Between a 7 W chip and the flat underside of its cooler, this part fills the gap and carries the heat, losing no more than 3 K on the way. The chip's lid is 24 mm square; measured from its centre, with 0° square to one side, the cooler's underside has open 1.6 mm threaded holes at radius 15 mm, at 18°, 138° and 258°, which must stay uncovered. Springs press the joint with 24 N, the surrounding air reaches 55 °C, and 100,000 are needed a year.

Both faces are hard and never quite parallel, so the filler must be soft. Ceramic-filled silicone sheet of 3 W/mK does this, and its own tack holds it to the cooler until assembly.

A pad as large as the lid would cover the hole at 138°, which lies near a corner. At 20 mm square, with corners rounded to 1.5 mm, it clears that hole by about 0.8 mm.

The smaller area is affordable. At 0.3 mm thick, 7 W x 0.0003 m / (3 W/mK x 0.0004 m²) gives 1.75 K, before the contact resistance of the two faces, which a test must add. The 24 N spreads to 0.06 MPa.

The plain outline is cut on a steel-rule die. The rounded corners also make it less likely to peel when it is lifted off its liner.

The model, in FreeCAD:

```python
"""Thermal pad."""

import FreeCAD as App
import Part
from FreeCAD import Vector

PAD_W = 20
PAD_T = 0.3

pad = Part.makeBox(PAD_W, PAD_W, PAD_T, Vector(-PAD_W / 2, -PAD_W / 2, 0))
corners = [
    e for e in pad.Edges
    if abs(e.Vertexes[0].Z - e.Vertexes[1].Z) > PAD_T / 2
]
result = pad.makeFillet(1.5, corners)

Part.show(result)
```
